This is the inner end of a drone's folding rotor arm. It holds the arm tube and turns on a frame lug. The same part must serve every corner, either way up.

Datum: tube axis; x outward, y toward the latch, z along the fold pin.
- Pin: 10 mm, at x = 0, y = -18; head 18 mm.
- Lug: two plates, with 38 mm between them along z for the harness. It is 53.4 mm wide over its bushes' 18 mm flanges, at most 51.8 mm elsewhere, and 50 mm at its stop face. That face is at x = 57, from y = 8 to 46.
- Tube: 50 mm outside, starting at x = 64; a harness enters it from the lug. It is drilled along z at x = 128 for two M4 screws, and on the latch side at x = 104 for the sensor's lead.
- Latch lever: turns on a 6 mm pin at (84, 42); its own slot there narrows to 8.3 mm. Its 4 mm lock bolt points inward along x at y = 39.5 and must enter 3 mm past x = 132.5.
- Sensor: 4 mm barrel along y at x = 104, face at y = 38.
- Fold: 126° away from the latch.
- Loads: 460 N at x = 763, up to 20° from z; 0.8 kN latch pull.
- Outdoors, wet; 120,000 a year.

With 460 N at 763 mm the root passes 351 N m from tube to pin. A380 die casting suits 120,000 a year and forms fork, socket and latch lug together; slides form the fork and the socket.

At the pin the fork's cheeks stand 53.6 mm apart, 0.2 mm wider than the lug with its bushes. Beyond x = 11 they stay as cast and close in to 51.8 mm at the cross wall, 1.8 mm wider than the lug there. Taken by the pin alone, the moment puts 5.8 kN on each cheek, or 78 MPa over 10 × 7.4 mm. The back is open near the pin so that the lug clears while folding.

The tube is bonded into a socket 78 mm deep, bored 50.1 mm to leave room for adhesive. A 43 mm opening in the cross wall passes the harness. Two M6 threads in that wall take adjustable stops, so casting tolerance does not set the latch's preload.

The shape is the same above and below the tube, which lets it fit upside down. Shallow pockets leave crossed ribs on the back.

The model, in CadQuery:

```python
"""Arm root."""

import cadquery as cq

ARM_D = 50
FOLD_PIN = (0, -18)  # in the arm: x along the tube, y toward the latch
DRAFT = 1
SIDES = (1, -1)

STOCK = 0.4  # left on cast faces that are machined
STOP_X, TUBE_START, SLEEVE_END, SLEEVE_D = 58, 64, 142, 58
SOCKET_D = ARM_D + 0.1  # room for the adhesive
FORK_IN, FORK_OUT, FORK_SEAT, FORK_SEAT_END = 26.8, 35, 34.2, 11
STOP_SCREWS = [(26.5, side * 21.8) for side in SIDES]
PIN_D = 10
TUBE_SCREW_X = 128
LEVER_PIN = (84, 42)
HOOK_PIN = (104, 42)
LATCH_PIN_D = 6
LOCK_Y = 39.5
LOCK_POST = 132.5
LOCK_HOLE = 4.3
LEVER_SENSOR_D = 4
ROOT_RIB = 33.5


def near(x, y):
    """Selects the upright edge at (x, y) of a plate that is centred on z = 0."""
    return cq.selectors.NearestToPointSelector((x, y, 0))


def plate(points, thickness):
    """A plate with the given outline, centred on z = 0."""
    return cq.Workplane("XY", origin=(0, 0, -thickness / 2)).polyline(points).close().extrude(thickness)


def turned(profile):
    """A body of revolution round the tube's axis through corners (x, radius)."""
    return cq.Workplane("XY").polyline(profile).close().revolve(360, (0, 0, 0), (1, 0, 0))


def make_arm_root(machined=True):
    """A fork round the frame's lug, with a socket for the tube. Two screws in its cross wall are the stop of the spread arm."""
    gap = FORK_IN - 0.2
    fork_end = TUBE_START + 0.5
    fork = (
        cq.Workplane("XZ", origin=((fork_end - 20) / 2, 0, 0))
        .placeSketch(cq.Sketch().rect(fork_end + 20, 2 * FORK_OUT).vertices().fillet(2.5))
        .extrude(33, taper=1.2)
        .mirror("XZ", union=True)
    )
    side_view = (
        plate([(-15, 3), (-14, -32), (70, -32), (70, 32.5), (28, 32.5)], 80)
        .edges(near(-15, 3)).fillet(8)
        .edges(near(-14, -32)).fillet(13)
    )
    sleeve = turned([
        (TUBE_START - 2, 0), (TUBE_START - 2, SLEEVE_D / 2), (SLEEVE_END - 2, SLEEVE_D / 2),
        (SLEEVE_END, SLEEVE_D / 2 - 1.5), (SLEEVE_END, 0),
    ])

    # the lever's lug
    x, top = LEVER_PIN[0], LEVER_PIN[1] + 6.5
    lug = (
        plate([(x + 11, 20), (x + 6, top), (x - 6, top), (x - 11, 20)], 10)
        .edges("|Z").edges(">Y").fillet(6)
    )
    # a rib for the lever's sensor, and the bolt's post, whose ramp pushes the bolt back
    rib = (
        plate([
            (x + 4, 20), (LOCK_POST + 0.4, 20), (LOCK_POST, LOCK_Y + 3.2), (LOCK_POST - 3.4, LOCK_Y + 6.6),
            (LOCK_POST - 7, LOCK_Y + 6.6), (LOCK_POST - 7.4, ROOT_RIB), (x + 4, ROOT_RIB),
        ], 10)
        .edges(near(LOCK_POST - 7, LOCK_Y + 6.6)).fillet(1)
        .edges(near(LOCK_POST - 7.4, ROOT_RIB)).fillet(2)
    )
    web_start = x - 14
    web = (
        cq.Workplane("ZX", origin=((web_start + SLEEVE_END) / 2, 20, 0))
        .rect(8, SLEEVE_END - web_start)
        .extrude(30, taper=DRAFT)
    )
    root = fork.intersect(side_view).union(sleeve).union(lug.union(rib).intersect(web))

    # the room between the fork's cheeks
    for y0, y1, length in ((-24.5, 45, STOP_X + 16), (-45, 0, 29)):
        root = root.cut(
            cq.Workplane("YZ", origin=(-16, (y0 + y1) / 2, 0))
            .rect(y1 - y0, 2 * gap)
            .extrude(length, taper=0.55)
        )

    # pockets between the crossed ribs
    for pocket in ([(22, 28), (56, 28), (39, 5)], [(17, 2), (17, 27), (35, 2)], [(60, 2), (60, 26), (43, 2)]):
        tool = (
            cq.Workplane("XZ", origin=(0, -32, 0))
            .placeSketch(cq.Sketch().polygon(pocket + pocket[:1]).vertices().fillet(1.5))
            .extrude(-5, taper=4)
        )
        root = root.cut(tool).cut(tool.mirror("XY"))

    root = root.cut(turned([
        (STOP_X - 1, 0), (STOP_X - 1, 21.5), (TUBE_START + STOCK, 21.7), (TUBE_START + STOCK, ARM_D / 2 - 1.2),
        (SLEEVE_END - 1.2, ARM_D / 2 - 0.3), (SLEEVE_END, ARM_D / 2 + 0.9), (SLEEVE_END, 0),
    ]))

    if machined:
        socket = cq.Workplane("YZ", origin=(TUBE_START, 0, 0)).circle(SOCKET_D / 2).extrude(SLEEVE_END - TUBE_START)
        seat = cq.Workplane("XY").box(FORK_SEAT_END + 20, 80, 2 * FORK_IN).translate(((FORK_SEAT_END - 20) / 2, 0, 0))
        root = root.cut(socket).cut(seat)
        for tool in (
            cq.Workplane("XY", origin=(*FOLD_PIN, -40)).circle(PIN_D / 2).extrude(80),
            cq.Workplane("XY", origin=(*LEVER_PIN, -5)).circle(LATCH_PIN_D / 2).extrude(10),
            cq.Workplane("YZ", origin=(LOCK_POST + 1, LOCK_Y, 0)).circle(LOCK_HOLE / 2).extrude(-10),
            cq.Workplane("XZ", origin=(HOOK_PIN[0], ROOT_RIB, 0)).circle((LEVER_SENSOR_D + 0.1) / 2).extrude(10),
            cq.Workplane("XY", origin=(TUBE_SCREW_X, 0, -30)).circle(2).extrude(60),
            cq.Workplane("YZ", origin=(STOP_X, 0, 0)).pushPoints(STOP_SCREWS).circle(3).extrude(7),
        ):
            root = root.cut(tool)
        for side in SIDES:
            root = root.cut(cq.Workplane("XY", origin=(*FOLD_PIN, side * FORK_SEAT)).circle(10).extrude(side * 3))
    return root


result = make_arm_root()
```
